- Purpose: carries the torque of a ratchet wrench from its pawls to the socket, and houses the socket release.
- Datum: head mid-plane, z up toward the button.
- Bearings: 11.5 mm hole, z 2.5 to 6.5; 10 mm hole in a 1.6 mm cover, z −6.5 to −4.9. Between them is a 15.4 mm pocket.
- Pawl: five teeth at 5° pitch, tips reaching to 7.08 mm from the axis; thrust 11 kN.
- Drive end: ISO 1174-1, size 6.3; 6.26 to 6.35 mm flats, at most 8.4 mm corners, 7 to 8 mm long, shoulder at z −8.2.
- Release: 6.6 mm button, underside at z 4.5, pressed 1.5 mm to a stop; 2.7 mm stem; 4.3 mm spring seated at z −5.
- Retaining ball: 3 mm, at z −12.2, flush when sunk; held by a pressed ring 4.05 mm across and 1.3 mm long.
- Proof torque 62 N m, both ways.
- 50,000 a year.

The square's root decides the steel. Fully plastic torsion at 62 N m needs about 830 MPa of shear there, so the gear is 42CrMo4 hardened through to 52 HRC, with a 0.5 mm root radius. The margin is narrow.

It is cold headed with its square, turned, milled and broached, then phosphated. The 72 teeth are 14.8 mm across the tips, 0.35 mm deep and 7.2 mm wide, which leaves 0.1 mm of end play at each side. The hubs, 11.4 and 9.9 mm, are smaller than the 14.1 mm root circle, so the broach can pass.

A stepped bore takes button, spring and stem. The step at z 3 stops the button. The ball's hole opens in one flat only, leaving the opposite wall whole; its mouth is widened to 4 mm for the ring. The square is 6.3 mm, with corners turned to 8.2 mm and a tapered end that leads into the socket.

The model, in FreeCAD:

```python
"""Gear."""

import math
import FreeCAD as App
import Part
from FreeCAD import Vector

FACE = 6.5  # half the head's thickness
HUB_HOLE = 11.5
EDGE = 0.25
POCKET_Z = 2.5
COVER_T = 1.6
COVER_BORE = 10
LEDGE_Z = COVER_T - FACE
TEETH, TIP_R, ROOT_R = 72, 7.4, 7.05
TIP_LAND, ROOT_LAND = 0.05, 0.04  # half of each land, as a share of the pitch
TOOTH = [(ROOT_R, ROOT_LAND - 0.5), (TIP_R, -TIP_LAND), (TIP_R, TIP_LAND), (ROOT_R, 0.5 - ROOT_LAND)]
END_PLAY, HUB_PLAY = 0.1, 0.1
TEETH_LOW, TEETH_HIGH = LEDGE_Z + END_PLAY, POCKET_Z - END_PLAY
SQUARE, SQUARE_CORNERS, SQUARE_L, SQUARE_ROOT, SHOULDER_Z = 6.3, 8.2, 7.5, 0.5, -8.2  # ISO 1174-1 drive square 6.3
SQUARE_Z, SOCKET_BALL_Z = SHOULDER_Z - SQUARE_L, SHOULDER_Z - 4
BALL_HOLE = 3.1
BALL_DEPTH = 3.35
DRILL_POINT = 118
POINT = 0.5 / math.tan(math.radians(DRILL_POINT / 2))  # the length of a drill's point, as a share of its diameter
RETAINER_D = 4
RETAINER_L = 1.3
BUTTON_Z = 4.5
BUTTON_TRAVEL = 1.5
BUTTON_BORE = 6.8
SPRING_BORE = 4.6
PIN_BORE = 2.8
SPRING_FLOOR = -5


def polar(r, angle):
    return r * math.cos(math.radians(angle)), r * math.sin(math.radians(angle))


def tooth_outline():
    return [Vector(*polar(r, (k + share) * 360 / TEETH), TEETH_LOW) for k in range(TEETH) for r, share in TOOTH]


def polygon_face(points):
    return Part.Face(Part.makePolygon(points + points[:1]))


hub, foot = (HUB_HOLE - HUB_PLAY) / 2, (COVER_BORE - HUB_PLAY) / 2

square = polygon_face([
    Vector(0, 0, SQUARE_Z), Vector(SQUARE / 2 - 0.2, 0, SQUARE_Z), Vector(SQUARE_CORNERS / 2, 0, SQUARE_Z + 1),
    Vector(SQUARE_CORNERS / 2, 0, SHOULDER_Z), Vector(0, 0, SHOULDER_Z),
]).revolve(Vector(0, 0, 0), Vector(0, 0, 1), 360)
square = square.common(
    Part.makeBox(SQUARE, SQUARE, -SQUARE_Z, Vector(-SQUARE / 2, -SQUARE / 2, SQUARE_Z))
)

gear = polygon_face([
    Vector(0, 0, SHOULDER_Z), Vector(foot, 0, SHOULDER_Z), Vector(foot, 0, 0), Vector(hub, 0, 0),
    Vector(hub, 0, FACE - EDGE), Vector(hub - EDGE, 0, FACE), Vector(0, 0, FACE),
]).revolve(Vector(0, 0, 0), Vector(0, 0, 1), 360)
gear = gear.fuse(square).removeSplitter()

# The root of the square, inside the shoulder's rim
inner = SQUARE_CORNERS / 2 + 0.1
root = App.BoundBox(-inner, -inner, SHOULDER_Z - 0.1, inner, inner, SHOULDER_Z + 0.1)
gear = gear.makeFillet(SQUARE_ROOT, [e for e in gear.Edges if root.isInside(e.BoundBox)])

teeth = polygon_face(tooth_outline()).extrude(Vector(0, 0, TEETH_HIGH - TEETH_LOW))
gear = gear.fuse(teeth).removeSplitter()

button_floor = BUTTON_Z - BUTTON_TRAVEL
for bore, floor in [(PIN_BORE, SQUARE_Z), (BUTTON_BORE, button_floor), (SPRING_BORE, SPRING_FLOOR)]:
    gear = gear.cut(Part.makeCylinder(bore / 2, FACE - floor, Vector(0, 0, floor)))

# The ball's hole opens in one flat only
flat = SQUARE / 2
ball_hole = polygon_face([
    Vector(x, y, SOCKET_BALL_Z) for x, y in [
        (flat - BALL_DEPTH, 0), (flat, 0), (flat, RETAINER_D / 2), (flat - RETAINER_L, RETAINER_D / 2),
        (flat - RETAINER_L, BALL_HOLE / 2), (flat - BALL_DEPTH + POINT * BALL_HOLE, BALL_HOLE / 2),
    ]
]).revolve(Vector(0, 0, SOCKET_BALL_Z), Vector(1, 0, 0), 360)

result = gear.cut(ball_hole).removeSplitter()
Part.show(result)
```
